- Supports one corner of an equipment plate inside a machine's cabinet.
- It stands on the cabinet's back wall, a steel sheet 1.5 mm thick whose outside must stay closed.
- The plate's back lies 18.5 mm in front of the sheet. The plate is 4 mm thick and has 6.6 mm holes, 15 mm from its edges.
- The heaviest plate weighs 15 kg with its switchgear and hangs on four supports.
- Fitters take the plate off from the front, with no access behind.
- The cabinet is painted after the supports are on.
- Eight to a machine, 960 a year.

A 1.5 mm sheet holds only one and a half turns of an M6 thread, and no screw may come through it. The support therefore brings its own thread and is welded on.

It is a round of S235, 16 across and 18.5 long, turned and parted off from bar. S235 welds to the sheet without care, and bar of this size needs little turning. The 16 mm foot gives the weld a ring some 50 mm round and spreads the load in the thin sheet. It also stays inside the plate's edge, 15 mm from the hole.

The M6 thread runs right through, which is simpler to tap than a blind one. An M6 x 12 screw has 8 mm in it behind the 4 mm plate. Each boss carries 15 x 9.81/4 = 37 N, so stiffness of the foot decides the diameter, not strength.

The model, in CadQuery:

```python
"""Plate boss."""

import cadquery as cq

LEAD_IN = 0.5
BOSS_D = 16
BOSS_L = 18.5
BORE_D = 6


def make_plate_boss():
    """A round along Z with a through bore. The outside ends are chamfered."""
    return (
        cq.Workplane("XY")
        .circle(BOSS_D / 2)
        .extrude(BOSS_L)
        .faces("<Z or >Z")
        .edges()
        .chamfer(LEAD_IN)
        .cut(cq.Workplane("XY").circle(BORE_D / 2).extrude(BOSS_L))
    )


result = make_plate_boss()
```
